Cover for a valve bank on top of a press. The datum is the middle of four M3 threads at (±18, ±52.5) in the top plate, x forward.

- Valves and manifold fill x = -26 to 23 and y = -22 to 46. Their tubes arch up to 59 mm and come down at y = -44 to -34.
- The air inlet leaves rearward at y = 21, 12 mm up, and is 20 mm across its hexagon's corners.
- Two silencers leave forward at y = 5 and 37, and reach 19 mm up. Tubes also leave forward, below 21 mm.
- A cylinder stands in front, at x = 53.
- It keeps hands and most dirt off, carries no load, and comes off for service.
- 20 a year, with no forming tools.

With no load and no tooling, 1 mm DC01 sheet is enough, laser-cut, folded on a brake and powder-coated.

The section is a hat, 96 mm wide and 62 mm high, which leaves about 2 mm over the highest tube. Flanges of 8 mm along both sides take the four screws from above. Their holes are drilled after bending, so errors of the bends don't shift them.

The end walls fold down from the top, 55 mm apart. The rear one reaches the plate and has a notch, 25 x 25 mm, for the air inlet. The front one stops 22 mm above the plate, so silencers and tubes pass under it and the cover lifts off without undoing them. Small reliefs free the corners where the bends meet. A 32 x 22 mm window in the top lies over the valves' tube ports.

The part in CadQuery (millimetres):

```python
"""Valve cover. A hat section with a long rear wall and a short front wall folded down from its top."""

import cadquery as cq

CLEARANCE = {3: 3.4, 4: 4.5, 5: 5.5, 6: 6.6}  # ISO 273, medium
COVER_L, COVER_W, COVER_H, COVER_T, COVER_R = 57, 96, 62, 1, 1
COVER_Y = 25
COVER_FLANGE = 8
COVER_FRONT_H = 40
COVER_RELIEF = 1
COVER_SCREW_X, COVER_SCREW_Y = 18, 52.5
COVER_WINDOW, COVER_WINDOW_L, COVER_WINDOW_W, COVER_CUT_R = (1, 18), 32, 22, 4
INLET_NOTCH_W, INLET_NOTCH_H = 25, 25
MANIFOLD_Y = 46

COVER_BEND = COVER_R + COVER_T

half, top_w = COVER_W / 2, COVER_W - 2 * COVER_BEND

hat = (
    cq.Workplane("YZ")
    .moveTo(0, COVER_H)
    .lineTo(half - COVER_BEND, COVER_H)
    .tangentArcPoint((COVER_BEND, -COVER_BEND))
    .lineTo(half, COVER_BEND)
    .tangentArcPoint((COVER_R, -COVER_R))
    .lineTo(half + COVER_FLANGE, COVER_T)
    .lineTo(half + COVER_FLANGE, 0)
    .lineTo(half - COVER_T + COVER_BEND, 0)
    .tangentArcPoint((-COVER_BEND, COVER_BEND))
    .lineTo(half - COVER_T, COVER_H - COVER_BEND)
    .tangentArcPoint((-COVER_R, COVER_R))
    .lineTo(0, COVER_H - COVER_T)
    .mirrorY()
    .extrude(COVER_L / 2, both=True)
)

reliefs = (
    cq.Workplane("XY", origin=(0, 0, COVER_H))
    .rarray(COVER_L - COVER_BEND, 1, 2, 1)
    .rect(COVER_BEND, COVER_W)
    .extrude(-(COVER_BEND + COVER_RELIEF))
)

walls = (
    cq.Workplane("XZ")
    .moveTo(-COVER_L / 2, 0)
    .lineTo(-COVER_L / 2, COVER_H - COVER_BEND)
    .tangentArcPoint((COVER_BEND, COVER_BEND))
    .lineTo(COVER_L / 2 - COVER_BEND, COVER_H)
    .tangentArcPoint((COVER_BEND, -COVER_BEND))
    .lineTo(COVER_L / 2, COVER_H - COVER_FRONT_H)
    .lineTo(COVER_L / 2 - COVER_T, COVER_H - COVER_FRONT_H)
    .lineTo(COVER_L / 2 - COVER_T, COVER_H - COVER_BEND)
    .tangentArcPoint((-COVER_R, COVER_R))
    .lineTo(-COVER_L / 2 + COVER_BEND, COVER_H - COVER_T)
    .tangentArcPoint((-COVER_R, -COVER_R))
    .lineTo(-COVER_L / 2 + COVER_T, 0)
    .close()
    .extrude(top_w / 2, both=True)
)

window = (
    cq.Workplane("XY", origin=(*COVER_WINDOW, COVER_H - COVER_T))
    .rect(COVER_WINDOW_L, COVER_WINDOW_W)
    .extrude(COVER_T)
    .edges("|Z")
    .fillet(COVER_CUT_R)
)

inlet_notch = (
    cq.Workplane("YZ", origin=(-COVER_L / 2, MANIFOLD_Y - COVER_Y, 0))
    .rect(INLET_NOTCH_W, 2 * INLET_NOTCH_H)
    .extrude(COVER_T)
    .edges("|X")
    .fillet(COVER_CUT_R)
)

flange_screws = (
    cq.Workplane("XY")
    .rarray(2 * COVER_SCREW_X, 2 * COVER_SCREW_Y, 2, 2)
    .circle(CLEARANCE[3] / 2)
    .extrude(COVER_T)
)

result = hat.cut(reliefs).union(walls).cut(window).cut(inlet_notch).cut(flange_screws)
```
